A slide with a robot arm stands on two of these. We need 600 a year, for indoor benches.

Datum: the rail's middle line, y rearward. The rail is 42 wide, with a flat underside and a slot along its middle: 6.2 wide, lips 2 mm thick, 6.5 deep in all, for M5 sliding nuts. The part must sit square to the rail.

The slide weighs 3.6 kg, centred about 12 mm behind the datum. The arm adds 27 N, up to 111 mm to the front or rear, and must not tip it while it stands loose. Take 65 N on one edge as the worst load. The rear is the arm's working side.

For fast work, M6 bolts hold it to the bench, reached from above beside the rail. It should not slide or scratch. Keep the rail's underside within 12 mm of the bench, and each part within 70 mm along the rail.

Tipping decides the length. With the front support 45 mm out, the arm tips with 27 N × 66 mm = 1.8 N m, and the slide's weight holds with 35 N × 57 mm = 2.0 N m. That is just enough for gentle work. The plate runs from −48 to 102 mm, 62 wide and 8 thick.

It is laser-cut from 6061-T6, and its underside is milled. Rebates 1 mm deep along the front and rear edges take rubber strips. Two M5 screws sit in counterbores that leave 4.3 mm under their heads. Holes for two pressed 6 mm dowels, 50 mm apart, set the plate square in the slot.

A pocket 50 × 64 mm and 5 deep takes out about 43 g. With 65 N on the rear strip, 78 mm behind the rail's edge, the remaining section, with a modulus of about 180 mm³, sees 28 MPa.

Four 6.6 mm holes take the bench bolts, clear of the rail.

CAD program (CadQuery, mm):

```python
"""Foot."""

import cadquery as cq

CLEAR = {2: 2.4, 3: 3.4, 4: 4.5, 5: 5.5, 6: 6.6}  # clearance holes, by thread
DOWEL_PRESS = 0.02  # a pressed dowel's hole is reamed so much under
FOOT_L, FOOT_T, FOOT_R, FOOT_FRONT = 62, 8, 3, -48
FOOT_REAR = 102  # the long side lies under the arm's working side
FOOT_BOLTS = [(x, y) for x in (-21, 21) for y in (FOOT_FRONT + 10, FOOT_REAR - 10)]  # for M6 bench bolts
FOOT_SCREW_X, FOOT_CBORE_D, SLOT_GRIP = 13, 10.5, 4.3  # under an M5x10 that runs right through its slot nut
FOOT_PIN_X = 25
SLOT_PIN_D = 6
FOOT_POCKET, FOOT_POCKET_Y, FOOT_POCKET_DEPTH = (50, 64, 8), 43, 5  # in the underside
PAD_SUNK = 1
PAD_REBATE = 5.5
UP = (True, True, False)


foot = (
    cq.Workplane("XY", origin=(0, (FOOT_FRONT + FOOT_REAR) / 2, 0))
    .box(FOOT_L, FOOT_REAR - FOOT_FRONT, FOOT_T, centered=UP)
    .edges("|Z")
    .fillet(FOOT_R)
    .faces(">Z")
    .workplane(origin=(0, 0, 0))
    .pushPoints(FOOT_BOLTS)
    .hole(CLEAR[6])
    .faces("<Z")
    .workplane(origin=(0, 0, 0))
    .pushPoints([(-FOOT_SCREW_X, 0), (FOOT_SCREW_X, 0)])
    .cboreHole(CLEAR[5], FOOT_CBORE_D, FOOT_T - SLOT_GRIP)
    .pushPoints([(-FOOT_PIN_X, 0), (FOOT_PIN_X, 0)])
    .hole(SLOT_PIN_D - DOWEL_PRESS)
)

# rebates for the rubber pads
rebates = (
    cq.Workplane("XY")
    .pushPoints([(0, FOOT_FRONT), (0, FOOT_REAR)])
    .box(FOOT_L, 2 * PAD_REBATE, PAD_SUNK, centered=UP)
)

pocket_x, pocket_y, pocket_r = FOOT_POCKET
pocket = (
    cq.Workplane("XY", origin=(0, FOOT_POCKET_Y, 0))
    .box(pocket_x, pocket_y, FOOT_POCKET_DEPTH, centered=UP)
    .edges("|Z")
    .fillet(pocket_r)
)

result = foot.cut(rebates).cut(pocket)
```
